Under the front of a horizontal grinding wheel of 660 mm diameter, a trough must catch grit and wheel fragments and lead them into the machine's column. Design its floor, 40 a year. Take the wheel's axis and the sill of the column's window as datums. The column's front wall lies 125 to 145 mm in front of the axis, with a window 690 wide; the wheel's underside comes down to 30 above the sill. Behind the wall lies a fixed wiper ring, 250 in diameter about the wheel's axis; its top is 5 above the sill.

The floor carries a curved wall, 676 inside diameter and 6 thick, and two upright wings, 6 thick, which reach 380 to either side with their backs 148 in front of the axis. Trough and table swing out together about an upright pin 505 to the left of the axis and 100 in front of it.

Grit must not fall between the swinging trough and the fixed column, so the floor has to bridge that joint without touching it. I cut it in one piece by laser from 6 mm S235, the thickness of the walls that are welded to it.

The front is an arc of 344 mm radius, flush with the outside of the curved wall. Behind it a strip 760 mm wide and 12 mm deep carries the wings. Its back edge stays 3 mm off the column.

From there a lip 620 mm wide reaches 18 mm further back, over the sill of the column's window. It lies 2 mm above the sill, so grit drops off inside the column. The window is 35 mm wider than the lip on each side, which leaves room for the sideways movement as the table swings out. The floor's top is 8 mm above the sill, 22 mm below the wheel's lowest position.

A lip of 23 mm, across the full thickness of the column's wall, would touch the wiper ring: both would reach to 125 mm in front of the axis, and they would overlap by 3 mm in height. So the lip is 5 mm shorter; it clears the ring by 5 mm and still covers 15 mm of the 20 mm sill.

The part in CadQuery (millimetres):

```python
"""Trough floor. Its lip laps over the sill of the column's window, so that grit and fragments stay inside.

The wheel's axis stands at x = 0, y = 175, and the sill lies at z = 830; the machine's front is toward -y.
"""

import cadquery as cq

WALL = 20
FRONT_Y = 30
FRONT_IN = FRONT_Y + WALL
WINDOW_X = 345
WHEEL_D = 660
WHEEL_Y = 175
WHEEL_ROOM = WHEEL_D / 2 + 8
TROUGH_Z = 838
TROUGH_T = 6
TROUGH_BACK, TROUGH_X = FRONT_Y - 3, 380  # the trough's back stays 3 mm off the column's front
LIP_BACK = FRONT_IN - 5  # the wiper ring behind the wall reaches forward to FRONT_IN


def slab(width, y, z, t):
    """A plate centred on x = 0, over the span y, upwards from z."""
    return cq.Workplane("XY", origin=(0, y[0], z)).box(width, y[1] - y[0], t, centered=(True, False, False))


def make_wheel_segment(t, z, back):
    disc = cq.Workplane("XY", origin=(0, WHEEL_Y, z)).circle(WHEEL_ROOM + t).extrude(t)
    return disc.cut(slab(2 * WHEEL_D, (back, WHEEL_Y + WHEEL_D), z, t))


bottom = TROUGH_Z - TROUGH_T
strip_y = TROUGH_BACK - 2 * TROUGH_T
strip = slab(2 * TROUGH_X, (strip_y, TROUGH_BACK), bottom, TROUGH_T)
lip = slab(2 * (WINDOW_X - 35), (strip_y, LIP_BACK), bottom, TROUGH_T).edges("|Z").fillet(5)

result = make_wheel_segment(TROUGH_T, bottom, TROUGH_BACK).union(strip).union(lip)
```
